- Function: take the pull of a tie rod and pass it up into a sheet-metal chassis.
- Datum: the rod's axis and the block's front end.
- The rod is 10 mm in diameter and must turn freely. A collar, 18 mm across and pinned to it, presses forward on the block's rear face, 40 mm from the front.
- The chassis sheet is 18 mm above the axis. It has M4 nuts at 8 and 32 mm from the front, 9.5 mm either side of the axis.
- Thrust: 1.1 kN when the rod is tightened, 1.8 kN at the highest gas pressure in the hull.
- Dry surroundings, and the rod is turned only for service.
- One per product, 40 a year.

The thrust acts 18 mm below the sheet, so it tries to tear the rear of the block away: 1.8 kN × 18 mm = 32 N m. With screws at 8 and 32 mm along a 40 mm block, the rear pair takes about 0.95 kN, roughly 0.5 kN a screw, which M4 holds easily.

The rod's hole is 10.2 mm, so the rod turns freely. Below the axis the block reaches 9 mm, the collar's radius, so the collar's face is backed right to its edge. A width of 28 mm leaves just over 2 mm of metal on each side of the 4.5 mm screw holes.

It is a plain rectangle with five straight through holes, so 6061 bar is sawn and drilled in a jig.

The part in FreeCAD (millimetres):

```python
"""Front block."""

import FreeCAD as App
import Part
from FreeCAD import Vector

AFT = Vector(1, 0, 0)
DOWN = Vector(0, 0, -1)
SIDES = (-1, 1)


def at_z(z, spots):
    return [Vector(x, y, z) for x, y in spots]


SPINE_Z = 18
TIE_ROD_D = 10
BLOCK_W = 28
BLOCK_BELOW = 9
FRONT_BLOCK_L = 40
FRONT_BLOCK_SCREWS = [(x, s * 9.5) for x in (8, 32) for s in SIDES]


def block(x0, x1, y0, y1, z0, z1):
    return Part.makeBox(x1 - x0, y1 - y0, z1 - z0, Vector(x0, y0, z0))


def drill(spots, along, d, depth):
    """Holes that enter at the spots."""
    return [Part.makeCylinder(d / 2, depth + 2, spot - along, along) for spot in spots]


length = FRONT_BLOCK_L
screws = FRONT_BLOCK_SCREWS

part = block(0, length, -BLOCK_W / 2, BLOCK_W / 2, -BLOCK_BELOW, SPINE_Z)
part = part.cut(drill([Vector(0, 0, 0)], AFT, TIE_ROD_D + 0.2, length))
part = part.cut(drill(at_z(SPINE_Z, screws), DOWN, 4.5, SPINE_Z + BLOCK_BELOW))

result = part
Part.show(result)
```
